The keypad of a handheld yarn tester is a flat, sealed stack: circuit board, spacing layer, thin cover film. This is the spacing layer, 3,000 a year. Positions are from the middle key.

- Five snap domes of 0.08 mm steel, 7 mm across and 0.3 mm high, sit on the board: one in the middle, one 12 mm to each side, one 10.8 mm above and one below.
- The 0.1 mm film over them must lie flat at rest. It moves in 0.2 mm when a key is pressed.
- Keys must not feel stiff from trapped air, and lint must stay out, so there can be no opening to the outside.
- The stack lies in a recess. Its lower edge is an arc of 23.65 mm radius centred 2.7 mm up. The sides flare to upper corners 24.5 mm out and 18 mm up, rounded 1.95 mm. The upper edge dips to 15.65 mm in the middle.
- Board and film are both stuck to this layer.

A sealed keypad has to breathe inside itself. The layer is PET sheet 0.3 mm thick, the height of the domes, so the film lies flat across them. It is flat and thin, so a steel-rule die cuts outline and openings together.

Each dome has a 7.3 mm hole, 0.15 mm clear all round. Closed off, such a hole of 12.6 mm³ holds 9.5 mm³ of air, as the dome's steel fills 3.1 mm³. Pressing the film in 0.2 mm at its centre displaces roughly a cone of 41.9 x 0.2 / 3 = 2.8 mm³, or 29%, and the key would push back. Channels 3 mm wide therefore join the middle hole to the other four. The shared volume is about 78 mm³, 63 mm³ of it air, so the same press squeezes that air by less than 5%. No channel reaches the edge, which keeps lint out.

The outline follows the recess with 0.15 mm of clearance. Above the top key only 1 mm of sheet remains, but it is stuck down on both faces.

The model, in OpenSCAD:

```openscad
// Key spacer. The origin is 113 mm below the middle key, on the face toward the board; y runs up the keypad.

$fn = 96;

PAD_BOTTOM = 92.2;
PAD_R = 23.5;
PAD_SWEEP = 69;
PAD_CORNER = [24.4, 130.9];
PAD_TOP = 128.5;
PAD_CORNER_R = 1.8;
KEY_Z = 113;
KEY_ACROSS = 12;
KEY_UP = 10.8;
KEYS = [[0, KEY_Z + KEY_UP], [-KEY_ACROSS, KEY_Z], [0, KEY_Z], [KEY_ACROSS, KEY_Z], [0, KEY_Z - KEY_UP]];
SPACER_T = 0.3;
DOME_HOLE = 7.3;
VENT_W = 3;

// Points along an arc, without its end point, where the next arc starts
function arc(centre, r, from, to) =
    [for (i = [0 : $fn - 1]) let (a = from + (to - from) * i / $fn) centre + r * [cos(a), sin(a)]];

module pad_outline() {
    x = PAD_CORNER[0];
    z = PAD_CORNER[1];

    // the bowl
    bowl = [0, PAD_BOTTOM + PAD_R];
    bowl_end = PAD_SWEEP - 90;
    out = [cos(bowl_end), sin(bowl_end)];
    start = bowl + PAD_R * out;

    // the sides run on tangent from the bowl to the corners
    chord = PAD_CORNER - start;
    side_r = -(chord * chord) / (2 * chord * out);
    side = start - side_r * out;
    side_end = atan2(z - side[1], x - side[0]);

    // the top dips to PAD_TOP in the middle
    dip = z - PAD_TOP;
    top_r = (x * x + dip * dip) / (2 * dip);
    top_half = asin(x / top_r);

    offset(r = PAD_CORNER_R)
        offset(delta = -PAD_CORNER_R)
            polygon(concat(
                arc(bowl, PAD_R, -90 - PAD_SWEEP, bowl_end),
                arc(side, side_r, bowl_end, side_end),
                arc([0, PAD_TOP + top_r], top_r, -90 + top_half, -90 - top_half),
                arc([-side[0], side[1]], side_r, 180 - side_end, 180 - bowl_end)
            ));
}

linear_extrude(SPACER_T)
    difference() {
        pad_outline();
        for (key = KEYS)
            translate(key)
                circle(d = DOME_HOLE);
        // channels let a pressed key's air pass to the others
        translate([0, KEY_Z]) {
            square([2 * KEY_ACROSS, VENT_W], center = true);
            square([VENT_W, 2 * KEY_UP], center = true);
        }
    }
```
